A valve drive can be turned by its motor or, after a power cut, by a spanner. Both act on this shaft; 4,000 are needed yearly. Heights z from the drive's foot, in mm.
- It drives a wheel of 46 teeth, module 0.8, profile shift -0.3, z 34.7 to 43.7, axis 23.2 away.
- The motor's wheel is fixed on it: z 44.5 to 48.5, hexagon bore 7 across flats, fitted from above.
- Flanged bushes, bore 6: z 30 to 34 and z 49 to 53. The upper one comes down over the shaft's end.
- The hand shaft comes down from above on a spring. Its hexagon socket, 5.1 across flats with an 8 wide countersink, reaches from z 55.5 to 63 and may arrive out of phase.
- Torque: up to 4.8 Nm from the motor in a jam, 5 Nm by hand.
- Grease, sealed housing.

Hand torque sets the strength here. On a 4.8 mm pitch radius, 5 Nm makes 1,042 N at the teeth, and 1,042 / (9 × 0.8 × 0.25) = 579 MPa at their roots. Case-hardened 16MnCr5 is chosen for that. The shaft is turned, hobbed, hardened and ground on its journals.

It has 12 teeth, as the centre distance requires, with a +0.3 profile shift to avoid undercut. They are 10.3 mm long and overlap the mating wheel at both ends.

The motor's wheel sits on a 6.94 mm hexagon, turned to 8 mm across its corners. That is just inside the tooth roots, so the hob passes over it. The hexagon runs 0.3 mm past the wheel, and its shoulder, not the wheel, meets the upper bush.

The top end is a 5 mm hexagon, 7 mm long. Its corners lie within the 6 mm journal, so the upper bush slides over it. By hand it sees about 16 × 5,000 / (π × 5³) = 204 MPa in shear. A 1.2 mm chamfer at the tip guides it into the countersunk socket.

The part in CadQuery (millimetres):

```python
"""Fast pinion."""

from math import acos, cos, degrees, pi, radians, sin, tan
import cadquery as cq

RUN = 0.04
BOND = 0.06
END_PLAY = 0.2
FAST_PINION = (0.8, 12, 0.3, 34.2, 44.5)
FAST_WHEEL = (0.7, 51, 0, 44.5, 48.5)
BACKLASH = 0.06
FAST_AF = 7
DRIVE_AF = 5
DRIVE_Z = (55.5, 62.5)
OUT_D = 24
BUSHES = {"main": (OUT_D, 28, 12, 0, 0), "top": (12, 14, 5, 20, 1), "slow": (8, 10, 7.5, 15, 1),
          "small": (6, 8, 4, 12, 1), "cover": (8, 10, 8, 0, 0), "idler": (6, 8, 4, 0, 0)}  # bore, outside, length, flange and its thickness
FAST_SEAT_Z = 27
PLATE_Z = 50
PINION_POINT = 1.2
SHOULDER_Z = PLATE_Z - 1 - END_PLAY


def polar(r, angle):
    return r * cos(radians(angle)), r * sin(radians(angle))


def slope(angle):
    return tan(radians(angle))


def tip_d(gear):
    return gear[0] * (gear[1] + 2 + 2 * gear[2])


def corners(af):
    """The diameter that is turned for a hexagon."""
    return round(af * 1.14, 1)


def spin(points):
    """Revolves an outline of (r, z) about the Z axis."""
    return cq.Workplane("XZ").polyline(points).close().revolve(360, (0, 0, 0), (0, 1, 0))


def steps(start, *lengths, edge=0.4, tip=0.4):
    """The outline (r, z) of a shaft from (diameter, end) pairs, chamfered by edge below and by tip above."""
    points = [p for (d, end), z in zip(lengths, [start, *(e for _, e in lengths)]) for p in ((d / 2, z), (d / 2, end))]
    (r0, z0), (r1, z1) = points[0], points[-1]
    return [(0, z0), (r0 - edge, z0), (r0, z0 + edge), *points[1:-1], (r1, z1 - tip), (r1 - tip, z1), (0, z1)]


def flats(af, z0, z1, size=40):
    """The waste around a hexagon on a shaft."""
    return (
        cq.Workplane("XY", origin=(0, 0, z0))
        .circle(size)
        .polygon(6, af / cos(radians(30)))
        .extrude(z1 - z0)
    )


def teeth(blank, gear):
    """Cuts 20 degree involute teeth into a blank; a tooth lies on +x."""
    m, n, shift, z0, z1 = gear
    base, root, tip = m * n / 2 * cos(radians(20)), tip_d(gear) / 2 - 2.25 * m, tip_d(gear) / 2
    involute = lambda r: tan(a := acos(min(base / r, 1))) - a
    half = lambda r: degrees((pi / 2 + 2 * shift * slope(20) - BACKLASH / m) / n + involute(m * n / 2) - involute(r))
    form = max(base, root + 0.4 * m)
    flank = [polar(r, 180 / n - half(r)) for r in (root + 0.2 * m, form, (form + tip) / 2, tip + 0.1)]
    other = [(x, -y) for x, y in flank]
    gap = (
        cq.Workplane("XY", origin=(0, 0, z0))
        .moveTo(*flank[0])
        .lineTo(*flank[1])
        .threePointArc(flank[2], flank[3])
        .lineTo(tip + m, 0)
        .lineTo(*other[3])
        .threePointArc(other[2], other[1])
        .lineTo(*other[0])
        .threePointArc((root, 0), flank[0])
        .close()
        .extrude(z1 - z0)
    )
    for i in range(n):
        blank = blank.cut(gap.rotate((0, 0, 0), (0, 0, 1), (i + 0.5) * 360 / n))
    return blank


FAST_SHAFT = steps(FAST_SEAT_Z + 2, (BUSHES["small"][0] - RUN, FAST_PINION[3]), (tip_d(FAST_PINION), FAST_PINION[4]), (corners(FAST_AF), SHOULDER_Z),
                   (BUSHES["small"][0] - RUN, DRIVE_Z[1]), tip=PINION_POINT)

pinion = (
    teeth(spin(FAST_SHAFT), FAST_PINION)
    .cut(flats(FAST_AF - BOND, FAST_WHEEL[3], SHOULDER_Z))
    .cut(flats(DRIVE_AF, *DRIVE_Z))
)

result = pinion
```
